Design a clamp for the lower end of a rubber boot on a suspension ball joint. The rubber has an outside waist 39.4 mm in diameter as moulded and 3.9 mm wide at its floor, with sloping shoulders. Under it is a steel groove 34.8 mm in diameter, over which the boot's 33 mm bore is stretched.

The clamp should sink about 0.2 mm into the rubber all round, with no gap where water could creep in. It has to go on by hand or with a simple expanding tool, over the boot's soft 46 mm bulge, and then hold for the car's life with no tightening.

Bolt heads nearby limit it to 43 mm outside diameter. It sits in salt spray. One per joint, 200,000 a year.

A ring that opens, springs back and keeps pressing is best made as a coil. I use two close turns of 1.1 mm stainless spring wire, type 301, which needs no coating against salt.

A single open turn would leave a gap at its ends; with two turns, one always covers the other's end. The turns are 0.1 mm apart, so the coil is 3.5 mm high, and its round wire settles between the waist's sloping shoulders.

The ring is sized on the waist as it sits on the groove. Stretched from 33 to 34.8 mm inside, the boot's waist grows from 39.4 to about 40.9 mm. Fitted there, the ring's inside diameter is 40.5 mm, 0.2 mm into the rubber on each side. The outside is 42.7 mm, inside the 43 mm allowed. It is coiled smaller than that when free, which gives the lasting squeeze. To fit it, the coil is unwound a little and slipped over the bulge.

That stretch also sets the wire. With 1.3 mm wire the ring would be 43.1 mm outside, 0.1 mm too large, and 1.2 mm would leave less than 0.1 mm for the rubber's tolerance; 1.1 mm leaves 0.3 mm. It is only about half as stiff as 1.3 mm wire, so the free coil is wound smaller to make up for it.

The boot's own model shows it as moulded, and there this ring stands 0.56 mm clear of the rubber all round. I ask the boot's designer to draw it as it sits on the groove, 34.8 mm inside and 40.9 mm over the waist. Its mould stays as it is.

CAD program (FreeCAD, mm):

```python
"""Large ring."""

import FreeCAD as App
import Part
from FreeCAD import Vector

STUD_R = 9
BOOT_GROOVE = (17.4, 1, 7)
BOOT_BORES = (BOOT_GROOVE[0] - 0.9, STUD_R - 0.5)  # stretched by a twentieth over the groove and the stud
BOOT_WAISTS, RING_BITE, RING_TURNS, RING_GAP = (BOOT_BORES[0] + 3.2, BOOT_BORES[1] + 2.6), 0.2, 2, 0.1
LARGE_WAIST = (BOOT_WAISTS[0] ** 2 - BOOT_BORES[0] ** 2 + BOOT_GROOVE[0] ** 2) ** 0.5  # on the groove: stretched rubber keeps its volume
BOOT_RINGS = [(waist - RING_BITE + wire / 2, z, wire) for waist, z, wire in zip((LARGE_WAIST, BOOT_WAISTS[1]), (2.75, 20.6), (1.1, 1))]


def boot_ring(radius, z, wire):
    """A close coil, which presses all round."""
    pitch = wire + RING_GAP
    helix = Part.makeHelix(pitch, RING_TURNS * pitch, radius)
    helix.translate(Vector(0, 0, z))
    edge = helix.Edges[0]
    coil = Part.Wire(edge)
    start = edge.valueAt(edge.FirstParameter)
    tangent = edge.tangentAt(edge.FirstParameter)
    circle = Part.Wire(Part.Circle(start, tangent, wire / 2).toShape())
    # the sweep can leave a close coil inside out, depending on where the circle's seam lies
    starts = (circle.rotated(start, tangent, angle) for angle in range(0, 360, 45))
    rings = (coil.makePipeShell([seam], True, True) for seam in starts)
    return next(ring for ring in rings if ring.Volume > 0)


result = boot_ring(*BOOT_RINGS[0])
Part.show(result)
```
